This part turns on a welding robot's base and carries its shoulder. Datum: the vertical axis J1 and the base's underside; x, y, z in mm.

- Below: reducer flange at z 123, spigot 200, fourteen M10 on a 228 circle. A fixed cable tube, 55 across, rises through the middle.
- J1 motor: upright at x 96, y 28, face at z 201, spigot 110, four M8 on 145. Its pinion meshes on the J1 axis, so centres must hold within 0.08.
- Shoulder axis: along y, through x −185, z 525. Reducer seat at y 70, spigot 200, sixteen M10 on 224; motor face at y −18, spigot 110, four M8 on 145.
- Cables leave sideways through a socket plate.
- Shoulder torque peaks at 2,600 N m, J1's at 2,100.
- End stop: a post 236 from J1, top at z 178, pushes back with 22 kN.
- Lower arm: turns on the shoulder axis, J2, from −155° to 100°. Just past each end it meets a urethane buffer, held by an M8 stud in this part.
- Lifting: the robot hangs from three M10 eye bolts in this part.
- 400 a year; no tool above €15,000.

One casting has to join two crossed drives, house a motor and let cables through. A weldment would need many fitted plates and would still have to be machined at every seat; a sand casting needs only a pattern and cores. Its weight loads no motor, so ductile iron is right, and under a blow at the stop it bends before it cracks.

A hollow neck leans from the round body out to the shoulder. Its walls are 13 mm measured level, which leaves about 10.5 mm square to the surface where it leans most. The shoulder boss is 266 mm across and leaves a 10 mm rim round the reducer's recess. The J1 motor stands in an open tower, and a box on the side ends in a flat face for the socket plate.

The dog that meets the end stop stands out from the skirt's edge and hangs 22 mm below it. It is 24 mm thick and 54 mm deep. The 22 kN act outside and below its root, so they twist it as well as bend it, and its strength is to be tested.

The casting is milled from four sides. The two J1 spigot bores are finished to H7 and to 0.04 mm in position, which holds the gear centres.

The model, in build123d:

```python
"""Turret."""

import functools
import math
from collections import namedtuple
from build123d import *

Cut = namedtuple("Cut", "name side outline top floor band lead", defaults=(None, 0))  # band: width of metal inside the outline
Holes = namedtuple("Holes", "name side level points d depth kind place sink", defaults=("drill", Location(), 0))
Screws = namedtuple("Screws", "side level points size length grip head", defaults=("ISO4762",))  # level: the tapped face
PITCH = {3: 0.5, 4: 0.7, 5: 0.8, 6: 1, 8: 1.25, 10: 1.5, 12: 1.75, 16: 2}
FINE_PITCH = 1.5
DRILL_ANGLE, LONG_DRILL_ANGLE = 140, 118
PLANES = {"X": Plane.YZ, "Y": Plane.ZX, "Z": Plane.XY}
CENTRE = (0, 0)


def polar(r, angle, at=CENTRE):
    return at[0] + r * math.cos(math.radians(angle)), at[1] + r * math.sin(math.radians(angle))


def circle_of(count, d, start=0, at=CENTRE):
    return [polar(d / 2, start + 360 * k / count, at) for k in range(count)]


def grid(us, vs):
    return [(u, v) for u in us for v in vs]


def disc(d, at=CENTRE):
    return [(*at, d / 2)]


def oblong(u0, u1, v0, v1, r):
    return [(u0 + r, v0 + r, r), (u1 - r, v0 + r, r), (u1 - r, v1 - r, r), (u0 + r, v1 - r, r)]


def grown(outline, by):
    return [(u, v, r + by) for u, v, r in outline]


def slot(at, d, travel, angle):
    return [(*polar(way * travel / 2, angle, at), d / 2) for way in (-1, 1)]


def sign(side):
    return -1 if side[0] == "-" else 1


def spot(axis, level, at=CENTRE):
    return PLANES[axis[-1]].from_local_coords((*at, level))


def on(side, level=0, at=CENTRE, turn=0):
    """The place on a face that looks to that side, with z pointing out of it."""
    plane = PLANES[side[-1]]
    return Plane(spot(side, level, at), plane.x_dir, plane.z_dir * sign(side)).location * Rot(0, 0, turn)


def tapped(name, s):
    return Holes(name, s.side, s.level, s.points, s.size, math.ceil(s.length - s.grip + 2 * PITCH[s.size]), "tap")


def eased(holes):
    """Holes that stay open have their mouths countersunk."""
    return holes._replace(sink=holes.d + 2 * EDGE_BREAK)


SHOULDER_HEIGHT = 525
SHOULDER_OFFSET = 185
RANGE = {"J1": (-170, 170), "J2": (-155, 100), "J3": (-70, 190), "J4": (-155, 155), "J5": (-45, 225), "J6": (-205, 205)}
J2_AT = (SHOULDER_HEIGHT, -SHOULDER_OFFSET)
STOCK = 3  # left on cast faces for machining
EDGE_BREAK = 0.4  # on the cut edges that a hand meets
THIN = 1.9
SHEET = 3.04
GASKET_GAP = 1
NOTCH_WIDTH, NOTCH_LENGTH = 6, 10  # J2 to J6 are at zero when one key lies in the notches of both links
NOTCH_FLOOR = {"J2": 129, "J3": 106, "J4": 101, "J5": 50, "J6": 47}
BIG_FLANGE = 14
BIG_SPIGOT = 110
BIG_CIRCLE = 145
GREASE_THREAD = 12
GREASE_WAY = (10.3, 102)
J1_ZERO_R = 206
J1_ZERO_ANGLE = -30
J1_ZERO_D = 8
J1_ZERO_LUG = 222
J1_ZERO_IN_TURRET = polar(J1_ZERO_R, J1_ZERO_ANGLE)
J1_SPIGOT = 200
J1_FLANGE_UNDER = 98
TURRET_UNDER = 123
J1_CASE_TOP = 135
J1_GEAR_UNDER = 146
J1_CASE_SCREWS = Screws("-Z", TURRET_UNDER, circle_of(15, 228, 16)[1:], 10, 40, TURRET_UNDER - J1_FLANGE_UNDER)  # none under the pinion
CABLE_TUBE_D = 55
J1_MOTOR_AT, J1_MOTOR_SEAT = (96, 28), 201
J1_MESH = math.degrees(math.atan2(J1_MOTOR_AT[1], J1_MOTOR_AT[0]))
FEED_RIB_D, FEED_RIB_AT = 40, polar(114, J1_MESH + 25)  # beside the pinion: the turret's flange is fed through it while freezing
GEAR_ROOM_TOP, TUBE_SEAL = 167, (CABLE_TUBE_D, 70, 8)
Reducer = namedtuple("Reducer", "case spigot body carrier room gallery")
J2_REDUCER = Reducer(244, 200, 204, 170, 176, 218)
MOTOR_SEAT = -18
CASE_SEAT = 70
CASE_FLANGE = 22
BOSS_FACE = 108
INPUT_SEAL = (40, 62, 8)
J2_CASE_SCREWS = Screws("+Y", CASE_SEAT, circle_of(16, 224, 0, J2_AT), 10, 40, CASE_FLANGE)
J1_MOTOR_SCREWS = Screws("+Z", J1_MOTOR_SEAT, circle_of(4, BIG_CIRCLE, 45, J1_MOTOR_AT), 8, 25, BIG_FLANGE)
J2_MOTOR_SCREWS = Screws("-Y", MOTOR_SEAT, circle_of(4, BIG_CIRCLE, 45, J2_AT), 8, 30, BIG_FLANGE)
SKIRT_R, SKIRT_UNDER, SKIRT_TOP, DOME_R, DOME_FOOT, DOME_TOP, TURRET_WALL, TURRET_FLOOR = 220, 182, 204, 190, 220, 290, 13, 195
NECK_SECTIONS = [(212, [(-62, -32, 116), (50, -30, 40), (20, 66, 38), (-108, 54, 52)]),
                 (290, [(-122, -8, 94), (0, -22, 40), (-30, 68, 36), (-162, 66, 40)]),
                 (390, [(-224, 20, 56), (-72, -2, 38), (-72, 70, 34), (-232, 74, 30)]),
                 (500, [(-299, 2, 26), (-100, 2, 24), (-100, 78, 24), (-286, 78, 24)])]
COLLAR_OUTLINE = [(*J2_AT, 116), (SHOULDER_HEIGHT - 40, 20, 116)]
TOWER_OUTLINE, TOWER_TOP, TOWER_MOUTH = oblong(-60, 180, -56, 110, 26), 360, oblong(2, 166, -42, 98, 12)
TURRET_LID_SCREWS = Screws("+Z", TOWER_TOP, grid((18, 84, 150), (-48, 104)), 4, 10, GASKET_GAP + THIN, "ISO7380")
SIDE_BOX_OUTLINE, SIDE_BOX_FACE = oblong(200, 326, -96, 96, 24), 262
SIDE_BOX_MOUTH = grown(SIDE_BOX_OUTLINE, -14)
SIDE_COVER_SCREWS = Screws("+Y", SIDE_BOX_FACE, grid((207, 319), (-66, 0, 66)), 4, 10, GASKET_GAP + SHEET, "ISO7380")
EYES = [((140, -84), 316), ((-44, 228), 332)]
THIRD_EYE = (-134, -42), 384
INLET_PLACE = Rot(0, 0, 55) * Pos(201, 0, 224) * Rot(0, 59, 0)  # J1's grease inlet
DOME_BOSS = (132, -116), 288
TURRET_PAD_FACE, TURRET_PAD_AT = -232, (19, 292)
BUFFER_Y = 160
BUFFER_RADIUS = 265
BUFFER_ASIDE = (-106, 125)
OVERTRAVEL = 2


def tangents(outline):
    """The straight from each corner of an outline to the next."""
    lines = []
    for (u0, v0, r0), (u1, v1, r1) in zip(outline, outline[1:] + outline[:1]):
        normal = math.degrees(math.atan2(v1 - v0, u1 - u0) - math.acos((r0 - r1) / math.hypot(u1 - u0, v1 - v0)))
        lines.append((polar(r0, normal, (u0, v0)), polar(r1, normal, (u1, v1)), normal))
    return lines


def figure(outline):
    with BuildSketch(mode=Mode.PRIVATE) as sketch:
        if len(outline) == 1:
            with Locations(outline[0][:2]):
                Circle(outline[0][2])
        else:
            lines = tangents(outline)
            with BuildLine():
                for (start, end, normal), following in zip(lines, lines[1:] + lines[:1]):
                    Line(start, end)
                    if math.dist(end, following[0]) > 1e-6:
                        TangentArc(end, following[0], tangent=polar(1, normal + 90))
            make_face()
    return sketch.face()


def slab(axis, outline, start, end, mode=Mode.ADD):
    face = figure(outline) if isinstance(outline, list) else outline
    extrude(PLANES[axis[-1]].offset(min(start, end)) * face, abs(end - start), PLANES[axis[-1]].z_dir, mode=mode)


def rod(axis, d, start, end, at=CENTRE, mode=Mode.ADD):
    slab(axis, disc(d, at), start, end, mode)


def tapered(axis, outline, levels, mode=Mode.ADD):
    """An outline that is grown by so much at each level: draft, and bevelled edges."""
    loft([PLANES[axis].offset(level) * figure(grown(outline, by)) for level, by in levels], ruled=True, mode=mode)


def revolved(profile):
    """A solid about z from points (radius, z) or (radius, z, fillet)."""
    with BuildPart(mode=Mode.PRIVATE) as part:
        with BuildSketch(Plane.XZ) as sketch:
            Polygon(*[p[:2] for p in profile], align=None)
            for r, z, radius in (p for p in profile if len(p) == 3):
                fillet(sketch.vertices().sort_by_distance((r, z, 0))[0], radius)
        revolve(axis=Axis.Z)
    return part.part


def turned(profile, place=Location(), mode=Mode.ADD):
    add(revolved(profile).moved(place), mode=mode)


def drill_angle(kind):
    return {"flat": 180, "long": LONG_DRILL_ANGLE}.get(kind, DRILL_ANGLE)


def drill_point(d, kind="drill"):
    return d / 2 * math.tan(math.radians(90 - drill_angle(kind) / 2))


def thread_pitch(holes):
    return FINE_PITCH if holes.kind == "fine" else PITCH[holes.d]


def pilot(holes):
    """Diameter and depth of the drilled hole."""
    if holes.kind in ("tap", "fine"):
        return round(holes.d - thread_pitch(holes) + 0.01, 1), holes.depth + 2 * thread_pitch(holes)
    return (round(holes.d - 0.2, 1), holes.depth + 1.5) if holes.kind == "ream" else (holes.d, holes.depth)


def drilled(*patterns):
    for holes in patterns:
        d, depth = pilot(holes)
        step = [(holes.d / 2, -holes.depth), (d / 2, -holes.depth)] if d != holes.d else []
        mouth = [(holes.sink / 2, 0), (holes.d / 2, (holes.d - holes.sink) / 2)] if holes.sink else [(holes.d / 2, 0)]
        tool = revolved([(0, 0), *mouth, *step, (d / 2, -depth), (0, -depth - drill_point(d, holes.kind))])
        add([tool.moved(holes.place * on(holes.side, holes.level, at)) for at in holes.points], mode=Mode.SUBTRACT)


def machined(cuts):
    for cut in cuts:
        slab(cut.side, cut.outline, cut.top, cut.floor, Mode.SUBTRACT)
        if cut.lead:
            u, v, r = cut.outline[0]
            turned([(0, 0), (r + cut.lead, 0), (r - 1, -cut.lead - 1), (0, -cut.lead - 1)], on(cut.side, cut.top, (u, v)), Mode.SUBTRACT)


def notch(side, level, axis, angle, at=CENTRE, depth=NOTCH_LENGTH):
    """The zero notch of an axis, open to the rim."""
    return Cut("zero notch", side, slot(polar(NOTCH_FLOOR[axis] + NOTCH_WIDTH / 2 + 7, angle, at), NOTCH_WIDTH, 14, angle), level, level - sign(side) * depth)


def grease_way(name, place):
    return [Holes(name, "+Z", 0, [CENTRE], GREASE_THREAD, 16, "tap", place), Holes(name, "+Z", 0, [CENTRE], *GREASE_WAY, "long", place)]


def drive_cuts(reducer, boss_d, at):
    """The seats of the shoulder's reducer, motor and shaft seal."""
    frame = oblong(at[0] - 74, at[0] + 74, at[1] - 74, at[1] + 74, 12)
    return [Cut("face of the boss", "+Y", disc(boss_d + 6, at), BOSS_FACE + STOCK, BOSS_FACE, (boss_d - reducer.case) / 2 + 8),
            Cut("recess for the reducer", "+Y", disc(reducer.case + 2, at), BOSS_FACE, CASE_SEAT + STOCK, 6),
            Cut("seat of the reducer", "+Y", disc(reducer.case + 2, at), CASE_SEAT + STOCK, CASE_SEAT, 30),
            Cut("reducer spigot", "+Y", disc(reducer.spigot, at), CASE_SEAT, CASE_SEAT - 18, 16, 1),
            Cut("motor face", "-Y", frame, MOTOR_SEAT - STOCK, MOTOR_SEAT),
            Cut("motor spigot", "-Y", disc(BIG_SPIGOT, at), MOTOR_SEAT, MOTOR_SEAT + 8, 34, 1),
            Cut("seal seat", "-Y", disc(INPUT_SEAL[1], at), MOTOR_SEAT + 8, MOTOR_SEAT + 20, 10, 1)]


def drive_room(reducer, at):
    turned([(0, MOTOR_SEAT - 10), (25, MOTOR_SEAT - 10), (25, MOTOR_SEAT + 26), (52, MOTOR_SEAT + 26, 9), (66, 18, 9), (reducer.gallery / 2, 18, 9), (reducer.gallery / 2, 39, 9), (reducer.room / 2, 39, 4),
            (reducer.room / 2, CASE_SEAT - 15), (reducer.spigot / 2 - STOCK, CASE_SEAT - 15),
            (reducer.spigot / 2 - STOCK, CASE_SEAT + STOCK), (reducer.case / 2 - 2, CASE_SEAT + STOCK), (reducer.case / 2 - 2, BOSS_FACE + 10), (0, BOSS_FACE + 10)], on("Y", 0, at, 90))


def motor_pad(at):
    tapered("Y", oblong(at[0] - 69, at[0] + 69, at[1] - 69, at[1] + 69, 12), [(MOTOR_SEAT - STOCK, 0), (4, 2)])


def buffer_place(way):
    """Where a J2 buffer stands: the lower arm meets it just past that end of its range."""
    angle = RANGE["J2"][way > 0] + way * OVERTRAVEL
    return Pos(-SHOULDER_OFFSET, BUFFER_Y, SHOULDER_HEIGHT) * Rot(0, angle, 0) * Pos(BUFFER_ASIDE[way > 0], 0, BUFFER_RADIUS) * Rot(0, -way * 90, 0)


TURRET_CUTS = [
    Cut("seat on the reducer", "-Z", disc(276), TURRET_UNDER - STOCK, TURRET_UNDER, 44),
    Cut("reducer spigot", "-Z", disc(J1_SPIGOT), TURRET_UNDER, J1_CASE_TOP + 2, 16, 1),
    Cut("face round the seal", "-Z", disc(84), GEAR_ROOM_TOP - 2, GEAR_ROOM_TOP + 1, 16),
    Cut("seal seat", "-Z", disc(TUBE_SEAL[1]), GEAR_ROOM_TOP + 1, GEAR_ROOM_TOP + 10, 8, 1),
    Cut("lid face", "+Z", oblong(-12, 186, -68, 122, 12), TOWER_TOP + STOCK, TOWER_TOP, 32),
    Cut("J1 motor face", "+Z", oblong(*[middle + way * 69 for middle in J1_MOTOR_AT for way in (-1, 1)], 32), J1_MOTOR_SEAT + STOCK, J1_MOTOR_SEAT),
    Cut("J1 motor spigot", "+Z", disc(BIG_SPIGOT, J1_MOTOR_AT), J1_MOTOR_SEAT, J1_MOTOR_SEAT - 8, None, 1),
    Cut("cover face", "+Y", grown(SIDE_BOX_OUTLINE, 20), SIDE_BOX_FACE + STOCK + 1.5, SIDE_BOX_FACE, 36),
    *drive_cuts(J2_REDUCER, 266, J2_AT), notch("+Y", BOSS_FACE, "J2", 270, J2_AT)]
TURRET_HOLES = [tapped("lid", TURRET_LID_SCREWS), tapped("J2 reducer", J2_CASE_SCREWS), tapped("J2 motor", J2_MOTOR_SCREWS), tapped("side cover", SIDE_COVER_SCREWS)]
J2_GREASE = Holes("J2 grease ports", "-Y", -3, [polar(80, a, J2_AT) for a in (0, 270)], 6, 10, "tap")
TURRET_PILOTS = Holes("pilots for the fixture, in the skirt", "+Z", J1_ZERO_LUG, [J1_ZERO_IN_TURRET, polar(J1_ZERO_R, 44)], 6.6, J1_ZERO_LUG - SKIRT_UNDER + 1)
TURRET_JIG_HOLES = [
    tapped("J1 reducer", J1_CASE_SCREWS), tapped("J1 motor", J1_MOTOR_SCREWS), *grease_way("J1 grease inlet", INLET_PLACE),
    eased(Holes("zero pin", "+Z", J1_ZERO_LUG, [J1_ZERO_IN_TURRET], J1_ZERO_D, J1_ZERO_LUG - SKIRT_UNDER + 1, "ream")), eased(Holes("accessory boss", "+Z", DOME_BOSS[1], DOME_BOSS[:1], 6, 9, "tap")),
    *[eased(Holes("lifting eye", "+Z", level, [at], 10, 24, "tap")) for at, level in [*EYES, THIRD_EYE]], eased(J2_GREASE), J2_GREASE._replace(d=5, depth=24, kind="drill"),
    *[Holes("buffer", "+Z", 0, [CENTRE], 8, 16, "tap", buffer_place(way)) for way in (-1, 1)],
    eased(Holes("accessory pad", "-X", TURRET_PAD_FACE, circle_of(2, 34, 180, TURRET_PAD_AT), 6, 10, "tap")), Holes("spool bracket", "-Y", -58, [(345, 70), (303, 70)], 6, 9, "tap")]


@functools.cache
def neck(inset):
    with BuildPart() as part:
        loft([Plane.XY.offset(z) * figure(grown(outline, -inset)) for z, outline in NECK_SECTIONS])
    return part.part


@functools.cache
def turret_form():
    with BuildPart() as part:
        add(neck(0))
        tapered("Y", COLLAR_OUTLINE, [(-70, 34), (8, 0)], Mode.SUBTRACT)  # the collar under the motor
        turned([(0, -3), (119, -3, 10), (132, 72, 60), (133, BOSS_FACE + STOCK), (0, BOSS_FACE + STOCK)], on("Y", 0, J2_AT))
        motor_pad(J2_AT)
        turned([(0, TURRET_UNDER - STOCK), (132, TURRET_UNDER - STOCK), (136, SKIRT_UNDER, 8), (SKIRT_R, SKIRT_UNDER), (SKIRT_R - 1, SKIRT_TOP, 6),
                (DOME_R + 1, DOME_FOOT, 6), (DOME_R - 2, DOME_TOP - 4, 22), (60, DOME_TOP), (0, DOME_TOP)], Rot(0, 0, 90))
        tapered("Z", disc(96, J1_MOTOR_AT), [(TURRET_UNDER + 3, 0), (SKIRT_UNDER + 2, 6)])
        tapered("Z", TOWER_OUTLINE, [(SKIRT_TOP - 6, 3), (TOWER_TOP + STOCK, 0)])
        slab("Y", SIDE_BOX_OUTLINE, 60, SIDE_BOX_FACE + STOCK)
        slab("Y", [(190, -200, 6), (282, -140, 25), (282, -108, 20), (212, -96, 6)], 112, 196)  # bracket of the forward buffer
        for way in (-1, 1):
            turned([(0, 0), (23, 0), (27, -34 - 6 * way), (0, -34 - 6 * way)], buffer_place(way))
        slab("Z", oblong(-250, -196, -12, 12, 4), 160, 216)  # J1 dog
        tapered("X", oblong(*[middle + way * half for middle, half in zip(TURRET_PAD_AT, (31, 14)) for way in (-1, 1)], 6), [(TURRET_PAD_FACE, 0), (-196, 2)])
        turned([(0, 0), (11, 0), (12.5, -90), (0, -90)], INLET_PLACE)
        tapered("Z", slot(polar(J1_ZERO_R - 8, J1_ZERO_ANGLE), 22, 16, J1_ZERO_ANGLE), [(SKIRT_TOP - 4, 1), (J1_ZERO_LUG, 0)])
        tapered("Z", disc(20, DOME_BOSS[0]), [(DOME_BOSS[1] - 24, 1), (DOME_BOSS[1], 0)])
        for at, level in [*EYES, THIRD_EYE]:
            tapered("Z", disc(30, at), [(level - (45 if at[1] < 0 else 14), 3), (level, 0)])
    return part.part


@functools.cache
def turret_rooms():
    with BuildPart() as part:
        add(neck(TURRET_WALL))
        tapered("Y", COLLAR_OUTLINE, [(-70, 34 + TURRET_WALL), (8 + TURRET_WALL, 8)], Mode.SUBTRACT)
        rod("Y", 268, -120, 120, J2_AT, Mode.SUBTRACT)
        inside = DOME_R - TURRET_WALL
        turned([(0, TURRET_FLOOR), (inside, TURRET_FLOOR, 8), (inside - 2, DOME_TOP - TURRET_WALL - 4, 12), (0, DOME_TOP - TURRET_WALL - 4)], Rot(0, 0, 90))
        slab("Z", TOWER_MOUTH, TURRET_FLOOR, TOWER_TOP + 10)
        slab("Z", oblong(-46, 40, -42, 96, 12), 230, TOWER_TOP - 11)
        slab("Y", SIDE_BOX_MOUTH, 50, SIDE_BOX_FACE + 10)
        slab("Y", [(210, -162, 8), (280, -132, 8), (280, -70, 8), (226, -70, 8)], 126, 182)
        rod("Z", 130, TURRET_FLOOR, J1_MOTOR_SEAT + STOCK, J1_MOTOR_AT, Mode.SUBTRACT)
        for at in J1_MOTOR_SCREWS.points:
            rod("Z", 22, TURRET_FLOOR, J1_MOTOR_SEAT + STOCK, at, Mode.SUBTRACT)
        turned([(0, 0), (11, 0), (11, -100), (0, -100)], INLET_PLACE, Mode.SUBTRACT)
        rod("Z", 28, THIRD_EYE[1] - 38, THIRD_EYE[1], THIRD_EYE[0], Mode.SUBTRACT)
        turned([(0, TURRET_UNDER - 10), (J1_SPIGOT / 2 - STOCK, TURRET_UNDER - 10), (J1_SPIGOT / 2 - STOCK, J1_CASE_TOP - 1), (92, J1_CASE_TOP - 1), (92, 152, 4), (119, 152, 9),
                (119, 180, 9), (50, 180, 4), (44, GEAR_ROOM_TOP - 1), (31, GEAR_ROOM_TOP - 1), (31, 210), (0, 210)])
        for at in J1_MOTOR_SCREWS.points[1:3]:
            rod("Z", 24, 173, 184, at, Mode.SUBTRACT)  # these holes stay blind
        rod("Z", FEED_RIB_D, J1_GEAR_UNDER, SKIRT_UNDER, FEED_RIB_AT, Mode.SUBTRACT)
        slab("Z", [(0, 0, 60), (*J1_MOTOR_AT, 34)], 133, 164)
        rod("Z", 66, 160, 210, J1_MOTOR_AT)
        drive_room(J2_REDUCER, J2_AT)
        tapered("Y", [(*at, 10) for at in circle_of(4, 130, 45, J2_AT)], [(MOTOR_SEAT + 25, 0), (MOTOR_SEAT + 38, 18)])  # cores out the corners of the motor's pad
    return part.part


form = turret_form()
rooms = turret_rooms()
cuts = TURRET_CUTS
holes = [TURRET_PILOTS] + TURRET_HOLES + TURRET_JIG_HOLES

with BuildPart() as part:
    add(form)
    add(rooms, mode=Mode.SUBTRACT)
    machined(cuts)
    drilled(*holes)

result = part.part
```
